The pelvis of a 200 mm jointed wooden figure carries everything else and sits on the stand's rod. Heights are from its underside, on its vertical axis.

- Waist ball: 19 mm, centre at 24 mm, pressed down with 10.2 N. The chest's rim, 20.4 mm across, starts 2.5 mm above that centre and must tilt 27 degrees.
- Screw eye on the axis: 1.8 mm thread, tip 17.3 mm below the ball's centre, pulled up with 10.2 N.
- Stand rod: 2 mm steel, from below, 4 mm behind the axis.
- Two hip plugs, 7 mm across and 6 long, flush with the underside, 8 mm to each side. Above each, a spring and a 3.2 mm screw head move with the leg and reach up to 12.4 mm.
- The figure's front must be plain to see.
- Dry indoor use; 100,000 a year.

Five neighbours meet in one small block, so the work is to keep their holes apart. I turn it from maple, 27.6 mm across at most, then mill the front and drill the rest.

The cup's rim stops at 21.5 mm, 2.5 below the ball's centre. That leaves 5 mm to the chest's rim, whose rounded edge comes down about 4.8 mm at 27 degrees.

The eye's 1.4 mm pilot ends 5.8 mm above the underside, while the rod's hole is 8.5 mm deep. They overlap in height, but the 4 mm offset leaves 2.3 mm of wood between them. The rod's hole is 1.9 mm, for a press fit.

Each plug gets a 7.1 mm hole, which leaves room for glue and about 2 mm of wall at the side. A 4 mm bore goes on to 13 mm for the spring and screw head, and stays 2.9 mm clear of the waist cup.

One flat, leaning 12 degrees, marks the front.

The model, in CadQuery:

```python
"""Pelvis."""

from math import dist, radians, sqrt, tan
import cadquery as cq

edge = 0.5  # rounding of the rims
rod_behind = 4
rod_hole_d = 1.9
rod_depth = 8.5
glue_play = 0.1
pilot_spare = 0.5
limb_bore_d = 4
pelvis_h = 21.5
pelvis_foot_r, pelvis_r, pelvis_belly, pelvis_top_r = 13.5, 13.8, 4, 10.6
pelvis_flat, pelvis_slope, hip_x = 9.5, 12, 8
waist_r, waist_show = 9.5, 2.5  # the cups end this far from the ball's centre
waist_z = pelvis_h + waist_show
spine_bore_d = 6.5
plug_d = 7
plug_l = 6
hip_room = 13
eye_wire = 1.6
eye_r = 1.8
eye_l = 16.4
eye_pilot_d = 1.4
eye_off = eye_r - eye_wire / 2 - 0.1
eye_depth = eye_off + eye_l + pilot_spare


def meets(r, side):
    """Where a ball of radius r meets a bore of radius side, or a face that far from its centre."""
    return sqrt(r * r - side * side)


def bow(point, crest):
    """Radius of the arc through point that runs parallel to the axis at crest."""
    return dist(point, crest) ** 2 / (2 * (crest[0] - point[0]))


def drill_point(d):
    return d / 2 / tan(radians(118 / 2))


def drilled(d, depth):
    """What a drill takes out, from the origin down."""
    return (
        cq.Workplane("YZ")
        .polyline([(0, 0), (0, -depth - drill_point(d)), (d / 2, -depth), (d / 2, 0)])
        .close()
        .revolve(360, (0, 0), (0, 1))
    )


def drilled_up(d, depth):
    return drilled(d, depth).rotate((0, 0, 0), (1, 0, 0), 180)


pelvis_floor = waist_z - waist_r - 0.5  # relief under the cup


def pelvis_section():
    bore, foot, crest, top = spine_bore_d / 2, (pelvis_foot_r, 0), (pelvis_r, pelvis_belly), (pelvis_top_r, pelvis_h)
    outline = (
        cq.Workplane("XY")
        .moveTo(0, 0)
        .lineTo(*foot)
        .lineTo(*crest)
        .radiusArc(top, -bow(top, crest))
        .lineTo(meets(waist_r, waist_show), pelvis_h)
        .radiusArc((bore, waist_z - meets(waist_r, bore)), waist_r)
        .lineTo(bore, pelvis_floor)
        .lineTo(0, pelvis_floor)
        .close()
    )
    rims = cq.selectors.NearestToPointSelector((*top, 0)) + cq.selectors.NearestToPointSelector((*foot, 0))
    return cq.Sketch().face(outline.val()).vertices(rims).fillet(edge).reset()


pelvis_front = (
    cq.Workplane("XZ", origin=(0, -pelvis_flat, 0))
    .transformed(rotate=(pelvis_slope, 0, 0))
    .rect(80, 80)
    .extrude(30)
)

part = cq.Workplane("YZ").placeSketch(pelvis_section()).revolve(360, (0, 0), (0, 1)).cut(pelvis_front)
for x in (-hip_x, hip_x):
    part = part.cut(drilled_up(plug_d + glue_play, plug_l).translate((x, 0, 0)))
    part = part.cut(drilled_up(limb_bore_d, hip_room).translate((x, 0, 0)))
part = part.cut(drilled_up(rod_hole_d, rod_depth).translate((0, rod_behind, 0)))
part = part.cut(drilled(eye_pilot_d, eye_depth).translate((0, 0, waist_z)))

result = part
```
